- Shin cover of a prosthetic knee; it keeps rain (IP44) off a circuit board and a cell.
- Datum: the frame's flat front face, midway between the two upper M3 threads. Threads at 14 mm each side, at z = 0 and z = -85, 6 mm deep.
- Bay opening: 48 mm wide, from z = -6.5 to -79, corner radius 3.2. A foam gasket, 2.7 wide and 2 thick, surrounds it and seals at 1.3.
- Leads arch up to 11 mm ahead of the face from z = -10 to -27; the cell's own slope back from there to its top.
- The cell, 46 mm wide, stands 2.4 mm ahead of the face from z = -43 to -77.
- A stop bar stands 5 mm proud from z = 4.5 to 10.5.
- A moving cap, 45 mm wide, comes down to z = 7.5.
- Cheeks flank the cover, 72 mm over their outsides at z = 0 and 65 at the bottom. Their front edges pass 10.5 mm behind the face at z = 41.5, 1.5 ahead at -74.5 and 17.5 behind at -115.5.
- Knocks from furniture; 300 a year.

The curved shell with a sealing rim and posts inside would need a costly injection mould, which 300 a year don't repay. It is printed in PA12, with a wall of 2 mm.

The outside bulges up to 18 mm ahead of the frame's face, which clears the leads, and runs into the cheeks with a 0.5 mm seam. Its top is cut away on a slope, so that the moving cap stays free.

Inside, a rim with the gasket's own outline presses the foam. It stops 1.3 mm short of the face, while four 8.5 mm posts reach right down to it. The posts set the squeeze, however hard the screws are turned. The screw heads sit in 6.4 mm wells, 1.5 mm from the face, so the screws clamp a short piece of nylon and leave the visible wall unloaded.

The part in CadQuery (millimetres):

```python
"""Front cover. The brief's datum lies at x = -33, y = 0, z = -34.5; x runs to the rear, z up."""

import math
import cadquery as cq


def polar(centre, radius, angle):
    return centre[0] + radius * math.cos(math.radians(angle)), centre[1] + radius * math.sin(math.radians(angle))


PRINT_PLAY = 0.25
CHEEK_IN = 27
CHEEK_OUT = 37
FRAME_BOTTOM = -150
CHIN = (-15.5, FRAME_BOTTOM)
SHIN_FRONT = (-34.5, -109)
BROW = (-22.5, 7)
WALL_REAR = -24
WALL_BOTTOM = -123
RIB_OUT = -33
BAR_TOP, BAR_UNDER, BAR_FRONT, BAR_BOTTOM = -24, -30, -38, -41  # the bar that carries both stops
BAY_HALF = 24
BAY_BOTTOM = -113.5
BAY_CORNER = 3.2
FRONT_WALL = [(WALL_REAR, BAR_TOP), (BAR_FRONT, BAR_TOP), (BAR_FRONT, BAR_UNDER), (RIB_OUT, BAR_UNDER), (RIB_OUT, WALL_BOTTOM), (WALL_REAR, WALL_BOTTOM)]
GASKET_WIDTH = 2.7
GASKET_SQUEEZED = 1.3
COVER_WALL, COVER_SEAM = 2, 0.5
COVER_ROWS = [(-23, -141, 5, -141, 31, 4, 4), (-30, -131, 0, -131, 31, 4, 4), (-39, -116, -6, -116, 31.5, 4.4, 4.4), (-42, -90, -7, -90, 32, 3.8, 3.8),
              (-45.5, -65, -5, -65, 33, 3.2, 3.2), (-50, -40, 0, -40, 33.5, 3, 3), (-51, -30, 1, -30, 34, 3, 3), (-50, -8, 4, -8, 34.5, 3, 3)]
COVER_SIDE = [(-36, -19, 30), (-56, -35), (-56, -150), polar(CHIN, COVER_SEAM, 180), (*polar(SHIN_FRONT, COVER_SEAM, 180), 12)]
COVER_TOP = (SHIN_FRONT[0] + (BROW[0] - SHIN_FRONT[0]) * (-13 - SHIN_FRONT[1]) / (BROW[1] - SHIN_FRONT[1]) - COVER_SEAM, -13)
COVER_SCREWS = [(y, z) for y in (-14, 14) for z in (-34.5, -119.5)]  # y, z
COVER_SEAT, COVER_POST, COVER_SPOT = -34.5, 8.5, 6.4


def corners(points):
    """A closed outline as (start, middle, end) for each corner; the three are one point where it is sharp."""
    found = []
    for before, here, after in zip(points[-1:] + points[:-1], points, points[1:] + points[:1]):
        tip, radius = cq.Vector(*here[:2]), here[2] if len(here) > 2 else 0
        back, on = (cq.Vector(*before[:2]) - tip).normalized(), (cq.Vector(*after[:2]) - tip).normalized()
        half = back.getAngle(on) / 2
        found.append((tip + back * (radius / math.tan(half)), tip + (back + on).normalized() * (radius / math.sin(half) - radius),
                      tip + on * (radius / math.tan(half))))
    return found


def outline(points):
    """A closed wire of straights and corner radii; the first corner is sharp."""
    bends = corners(points)
    wire = cq.Workplane("XZ").moveTo(bends[0][2].x, bends[0][2].y)
    for start, middle, end in bends[1:]:
        wire = wire.lineTo(start.x, start.y)
        if (end - start).Length > 1e-6:
            wire = wire.threePointArc((middle.x, middle.y), (end.x, end.y))
    return wire.close()


def blend(rows, place):
    """The row at a place between the given ones, on a curve that passes through them and never overshoots."""
    k = min(int(place), len(rows) - 2)
    t, steps = place - k, [max(math.dist(a[:2], b[:2]), math.dist(a[2:4], b[2:4]), abs(b[4] - a[4])) for a, b in zip(rows, rows[1:])]
    rate = lambda i, c: (rows[i + 1][c] - rows[i][c]) / steps[i]
    mean = lambda p, q: 2 * p * q / (p + q) if p * q > 0 else 0
    slope = lambda i, c: mean(rate(max(i - 1, 0), c), rate(min(i, len(steps) - 1), c)) * steps[k]
    return [(1 + 2 * t) * (1 - t) ** 2 * rows[k][c] + t * (1 - t) ** 2 * slope(k, c) + t * t * (3 - 2 * t) * rows[k + 1][c] + t * t * (t - 1) * slope(k + 1, c)
            for c in range(7)]


def inset(rows, place, wall):
    """That row, a wall's thickness further in."""
    row, before, after = blend(rows, place), blend(rows, max(place - 0.2, 0)), blend(rows, min(place + 0.2, len(rows) - 1))
    chord, runs = cq.Vector(row[2] - row[0], row[3] - row[1]), [cq.Vector(after[c] - before[c], after[c + 1] - before[c + 1]) for c in (0, 2)]
    for c, run, inward in zip((0, 2), runs, (chord, chord * -1)):
        normal = cq.Vector(-run.y, run.x).normalized()
        normal = normal * math.copysign(wall, wall * normal.dot(inward))
        row[c], row[c + 1] = row[c] + normal.x, row[c + 1] + normal.y
    row[4] -= wall * math.hypot(1, 2 * (after[4] - before[4]) / (runs[0] + runs[1]).Length)
    return row


def on_row(row, angle):
    """A point of a row's outline, at an angle from its first point."""
    c, s = math.cos(math.radians(angle)), math.sin(math.radians(angle))
    fullness = row[5] if c > 0 else row[6]
    reach = (abs(c) ** fullness + abs(s) ** fullness) ** (-1 / fullness)
    return cq.Vector((row[0] + row[2] + (row[0] - row[2]) * c * reach) / 2, row[4] * s * reach, (row[1] + row[3] + (row[1] - row[3]) * c * reach) / 2)


def skin(rows, wall=0.0, start=0.0):
    """A smooth solid through the rows, or the room inside its wall."""
    count = 3 * len(rows)
    places = [start + (len(rows) - 1 - start) * k / count for k in range(count + 1)]
    laid = [inset(rows, place, wall) if wall else blend(rows, place) for place in places]
    side = cq.Face.makeSplineApprox([[on_row(row, 165 + 7.5 * k) for k in range(49)] for row in laid], tol=0.1, minDeg=3, maxDeg=3)
    ends = [cq.Face.makeFromWires(cq.Wire.assembleEdges([edge])) for edge in side.Edges() if (edge.startPoint() - edge.endPoint()).Length < 1e-4]
    return cq.Workplane(obj=cq.Solid.makeSolid(cq.Shell.makeShell([side, *ends])).fix())


def bay(depth, out=0.0):
    return (
        cq.Workplane("YZ", origin=(RIB_OUT, 0, (BAR_BOTTOM + BAY_BOTTOM) / 2))
        .rect(2 * (BAY_HALF + out), BAR_BOTTOM - BAY_BOTTOM + 2 * out)
        .extrude(-depth)
        .edges("|X")
        .fillet(BAY_CORNER + out)
    )


def gasket(depth, play=0.0):
    return bay(depth, GASKET_WIDTH + play).cut(bay(depth, -play))


cover = (
    skin(COVER_ROWS)
    .cut(skin(COVER_ROWS, COVER_WALL, start=0.3))
    .intersect(outline([COVER_TOP, *COVER_SIDE]).extrude(CHEEK_OUT + 1, both=True))
)

posts = cq.Workplane("YZ", origin=(RIB_OUT, 0, 0)).pushPoints(COVER_SCREWS).circle(COVER_POST / 2).extrude(-25)
inside = gasket(25).union(posts).intersect(skin(COVER_ROWS, COVER_WALL / 2))

wall = (
    cq.Workplane("XZ")
    .polyline(FRONT_WALL)
    .close()
    .offset2D(PRINT_PLAY, "intersection")
    .extrude(CHEEK_IN + PRINT_PLAY, both=True)
)
cover = cover.cut(wall).union(inside).cut(gasket(GASKET_SQUEEZED, PRINT_PLAY))

seats = cq.Workplane("YZ", origin=(COVER_SEAT, 0, 0)).pushPoints(COVER_SCREWS)
cover = cover.cut(seats.circle(COVER_SPOT / 2).extrude(-25))
cover = cover.cut(seats.circle(3.4 / 2).extrude(RIB_OUT - COVER_SEAT))

result = cover
```
